- Bed of a dispensing robot's table slide; 300 a year. Datum: middle of the underside; a along travel, s across, z up.
- Two 12 mm rails, 480 long, at s ±31, z 19; 19 M3 screws each, 25 apart.
- Motor from below at a 214: 38.1 boss, M4 on a 47.14 square. Belt wheels, 22 across, start at z 9.
- Idler at a -230: a 9 mm pin moves 10 inward and 1.5 outward. M4 screws at a -217, s ±13 and a -195, s ±11.
- Sensor: M3 at a 239.5, s -1.5 and 7.5. Its plug needs a 12 mm passage at a 178, s 13.
- End plates 488 apart, with M5 screws at s ±55, z 10.
- Deck planks rest on the bed: edges at s ±61.2, undersides at z 24.
- The saddle sweeps above z 32.
- Load: 115 N at mid-span.

The bed must hold rails, motor and idler true to each other over nearly half a metre. An extrusion in 6063-T6 carries the long features, and one milling set-up cuts the seats, bore and rail holes together.

The web is 8 mm thick, which keeps it 1 mm below the belt wheels. Ridges on both sides rise to z 19 for the rails. They stand 40 mm apart, so the 38.2 mm motor bore fits between them. A shoulder 1.5 mm high locates each rail by its outer face.

The outer walls rise to z 24, and ledges 6 mm wide carry the decks. The idler's slot is 10 mm wide, so its pin has 0.5 mm each side.

With a second moment of about 87,000 mm⁴, the sag is 115 x 488³ / (48 x 70,000 x 87,000) = 0.05 mm. The M5 threads run 16 mm into the ends.

The model, in CadQuery:

```python
"""Y bed."""

import cadquery as cq

SIDE_L = 500
DECK_Z = 138
LEDGE_W = 6
LEDGE_T = 4
DECK_T = 6
RAIL_W, RAIL_PITCH, RAIL_H = 12, 25, 13  # miniature profile rail 12
BED_T = 8
CARRIAGE_LEVEL = 32
RIDGE_IN, SHOULDER_H = 20, 1.5  # rail seats
RAIL_L, GAUGE = 480, 31
MOTOR, IDLER, SENSOR, LEAD = 214, -230, 239.5, 178
MOTOR_PITCH = 47.14
MOTOR_PILOT = 38.1
PIN_BODY_D = 9
BRACKET_ENDS = (-8, 20)
BRACKET_SCREW = (13, 13)
SLACK, TAKE_UP = 10, 1.5  # the idler slides inward, so that the belt passes over both flanges, and outward
JACK, JACK_SCREW_S = (10, 32), 11  # block of the jack screw, which sets the belt to 40 N in each run
SENSOR_SCREWS_S = (-1.5, 7.5)
LEAD_HOLE_S = 13
LEAD_HOLE_D = 12
Y_W = 122
Y_END_T = 6
Y_BED_L = SIDE_L - 2 * Y_END_T
Y_WALL, Y_PORT = 12, (55, 10)
BOTH = (-1, 1)
COARSE = {3: 0.5, 4: 0.7, 5: 0.8}
Y_BED_Z = 108
SEAT_LEVEL = CARRIAGE_LEVEL - RAIL_H


def tapped(size, plane, at, depth, into=-1):
    """A blind one is drilled three pitches deeper than its thread."""
    pitch = COARSE[size]
    thread = plane.pushPoints(at).circle(size / 2).extrude(into * depth)
    core = plane.pushPoints(at).circle((size - pitch) / 2).extrude(into * (depth + 3 * pitch))
    return thread.union(core)


def row(count, pitch, middle=0):
    return [middle + (k - (count - 1) / 2) * pitch for k in range(count)]


JACK_AT = BRACKET_ENDS[1] + SLACK + JACK[0] / 2
BRACKET_SCREWS, JACK_SCREWS = [[(a, i * s) for i in BOTH] for a, s in (BRACKET_SCREW, (JACK_AT, JACK_SCREW_S))]  # from the idler's axis

# half of the bed's section: side wall with its ledge, shoulder, rail seat, floor
top = DECK_Z - DECK_T - Y_BED_Z
shoulder = GAUGE + RAIL_W / 2
half = [
    (Y_W / 2, 0),
    (Y_W / 2, top - LEDGE_T),
    (Y_W / 2 + LEDGE_W, top - LEDGE_T),
    (Y_W / 2 + LEDGE_W, top),
    (Y_W / 2 - Y_WALL, top),
    (Y_W / 2 - Y_WALL, SEAT_LEVEL + SHOULDER_H),
    (shoulder, SEAT_LEVEL + SHOULDER_H),
    (shoulder, SEAT_LEVEL),
    (RIDGE_IN, SEAT_LEVEL),
    (RIDGE_IN, BED_T),
]
section = half + [(-y, z) for y, z in reversed(half)]
bed = cq.Workplane("YZ").polyline(section).close().extrude(Y_BED_L / 2, both=True)

# The motor's pilot bore, and the slot in which the idler's pin moves.
floor = cq.Workplane("XY")
bed = bed.cut(floor.center(MOTOR, 0).circle(MOTOR_PILOT / 2 + 0.05).extrude(BED_T))
bed = bed.cut(
    floor.center(IDLER + (SLACK - TAKE_UP) / 2, 0)
    .slot2D(SLACK + TAKE_UP + PIN_BODY_D + 1, PIN_BODY_D + 1)
    .extrude(BED_T)
)

# through holes in the floor
sensor_screws = [(SENSOR, s) for s in SENSOR_SCREWS_S]
idler_screws = [(IDLER + a, s) for a, s in BRACKET_SCREWS + JACK_SCREWS]
for d, at in ((3, sensor_screws), (4, idler_screws), (LEAD_HOLE_D, [(LEAD, LEAD_HOLE_S)])):
    bed = bed.cut(floor.pushPoints(at).circle(d / 2).extrude(BED_T))

# rail screws
rail_holes = row(int((RAIL_L - 12) // RAIL_PITCH) + 1, RAIL_PITCH)
seats = [(a, i * GAUGE) for a in rail_holes for i in BOTH]
bed = bed.cut(tapped(3, cq.Workplane("XY", origin=(0, 0, SEAT_LEVEL)), seats, 9))

# motor screws, from below
motor_screws = [(MOTOR + i * MOTOR_PITCH / 2, j * MOTOR_PITCH / 2) for i in BOTH for j in BOTH]
bed = bed.cut(tapped(4, floor, motor_screws, 8.5, into=1))

# end plate screws
ports = [(j * Y_PORT[0], Y_PORT[1]) for j in BOTH]
for i in BOTH:
    end = cq.Workplane("YZ", origin=(i * Y_BED_L / 2, 0, 0))
    bed = bed.cut(tapped(5, end, ports, 16, into=-i))

result = bed
```
